Inside a hand-held pen, a 5 x 2.3 mm ball bearing circles the motor's axis at 1.375 mm radius, up to 7,700 times a minute, and this piece turns that into straight sideways motion for a small lever. It slides in an aluminium cross slot 8.2 mm wide; from the bearing's mid-plane the slot's walls are 4.95 mm ahead and 1.25 mm behind, and a 16 mm bore round the axis closes its ends. The lever's round end, 2.6 mm across and 3.5 mm thick, works 3.95 to 4.2 mm ahead of that plane, 3.9 mm off the axis at mid-travel, and pushes back with up to 6 N; all is greased, and 2,000 are wanted a year.

Fast sliding on aluminium with little mass suits acetal, and moulding forms all the pockets at once.

The block is 8 mm wide, 12 mm high and 6 mm long. It has 0.1 mm of play on each side, and its rounded corners keep it clear of the bore at both ends of the 2.75 mm travel.

A groove 5.2 mm wide and 2.6 mm deep crosses the rear face. The bearing rolls sideways in it and drives the block only up and down. A flared mouth helps the bearing in at assembly.

The front has notches 2.8 mm high and 3.7 mm off centre for the lever's end. There is one on each side of the middle, so the block fits either way up. A third pocket between them and two cored slots at the rear keep the walls above, below and between the pockets near 1 mm; the sides beside the front pockets are thicker, at 2.15 mm. The parting line runs round the middle of the length, with 0.5° of draft each way.

The model, in FreeCAD:

```python
"""Follower.

x runs backward from the block's front face, which lies 4.85 mm ahead of the bearing's mid-plane; y and z start at the block's middle.
PIVOT_X, MOUNT_X and FOLLOWER_X are places along the pen, measured from its tip.
"""

import math

import FreeCAD as App
import Part
from FreeCAD import Vector

INSIDE_R = 0.3
PLAY = 0.1
MOUNT_X = 89.6
KNUCKLE_D = 2.6
CRANK_T = 3.5
PIVOT_X = 80.4
PIVOT_Z = 3.9
FOLLOWER_X, FOLLOWER_W, FOLLOWER_H, NOTCH_DEEP, GROOVE_DEEP = PIVOT_X + 3.1, 8, 12, 2.4, 2.6  # either end clears the 16 mm bore by at least 0.4 mm, room for the gate's vestige
FOLLOWER_L = MOUNT_X - PLAY - FOLLOWER_X
FOLLOWER_PARTING, LEAD_IN = FOLLOWER_L - GROOVE_DEEP - 0.5, 0.4
NOTCH_Z = PIVOT_Z - 2 * PLAY
BEARING_D = 5


def rounded_rect(x, width, height, radius):
    y, z = width / 2, height / 2
    a, b = y - radius, z - radius
    m = radius * math.sqrt(0.5)
    return Part.Wire([
        Part.LineSegment(Vector(x, -a, -z), Vector(x, a, -z)).toShape(),
        Part.Arc(Vector(x, a, -z), Vector(x, a + m, -b - m), Vector(x, y, -b)).toShape(),
        Part.LineSegment(Vector(x, y, -b), Vector(x, y, b)).toShape(),
        Part.Arc(Vector(x, y, b), Vector(x, a + m, b + m), Vector(x, a, z)).toShape(),
        Part.LineSegment(Vector(x, a, z), Vector(x, -a, z)).toShape(),
        Part.Arc(Vector(x, -a, z), Vector(x, -a - m, b + m), Vector(x, -y, b)).toShape(),
        Part.LineSegment(Vector(x, -y, b), Vector(x, -y, -b)).toShape(),
        Part.Arc(Vector(x, -y, -b), Vector(x, -a - m, -b - m), Vector(x, -a, -z)).toShape(),
    ])


sections = []
for x in (0, FOLLOWER_PARTING, FOLLOWER_L):
    inset = abs(x - FOLLOWER_PARTING) * math.tan(math.radians(0.5))
    sections.append(rounded_rect(x, FOLLOWER_W - 2 * inset, FOLLOWER_H - 2 * inset, 3 - inset))
part = Part.makeLoft(sections, True, True)

half = BEARING_D / 2 + PLAY  # groove for the bearing
profile = [
    (FOLLOWER_L - GROOVE_DEEP, -half),
    (FOLLOWER_L - LEAD_IN, -half),
    (FOLLOWER_L, -half - LEAD_IN),
    (FOLLOWER_L, half + LEAD_IN),
    (FOLLOWER_L - LEAD_IN, half),
    (FOLLOWER_L - GROOVE_DEEP, half),
]
points = [Vector(x, -FOLLOWER_W, z) for x, z in profile]
groove = Part.Face(Part.makePolygon(points + points[:1])).extrude(Vector(0, 2 * FOLLOWER_W, 0))
bottom_edges = [
    e for e in groove.Edges
    if all(abs(v.X - (FOLLOWER_L - GROOVE_DEEP)) < 1e-6 for v in e.Vertexes)
    and abs(e.Vertexes[0].Z - e.Vertexes[1].Z) < 1e-6
]
groove = groove.makeFillet(INSIDE_R, bottom_edges)
part = part.cut(groove)

# either outer notch takes the lever's end
notch = Part.Face(
    rounded_rect(0, CRANK_T + 2 * PLAY, KNUCKLE_D + 2 * PLAY, INSIDE_R)
).extrude(Vector(NOTCH_DEEP, 0, 0))
for z in (-NOTCH_Z, 0, NOTCH_Z):
    part = part.cut(notch.translated(Vector(0, 0, z)))

# coring
r = 1.4 / 2
y = 4 / 2 - r
slot = Part.Wire([
    Part.LineSegment(Vector(FOLLOWER_L, -y, -r), Vector(FOLLOWER_L, y, -r)).toShape(),
    Part.Arc(Vector(FOLLOWER_L, y, -r), Vector(FOLLOWER_L, y + r, 0), Vector(FOLLOWER_L, y, r)).toShape(),
    Part.LineSegment(Vector(FOLLOWER_L, y, r), Vector(FOLLOWER_L, -y, r)).toShape(),
    Part.Arc(Vector(FOLLOWER_L, -y, r), Vector(FOLLOWER_L, -y - r, 0), Vector(FOLLOWER_L, -y, -r)).toShape(),
])
coring = Part.Face(slot).extrude(Vector(-GROOVE_DEEP, 0, 0))
for side in (-1, 1):
    part = part.cut(coring.translated(Vector(0, 0, side * (FOLLOWER_H + BEARING_D) / 4)))

result = part.removeSplitter()
Part.show(result)
```
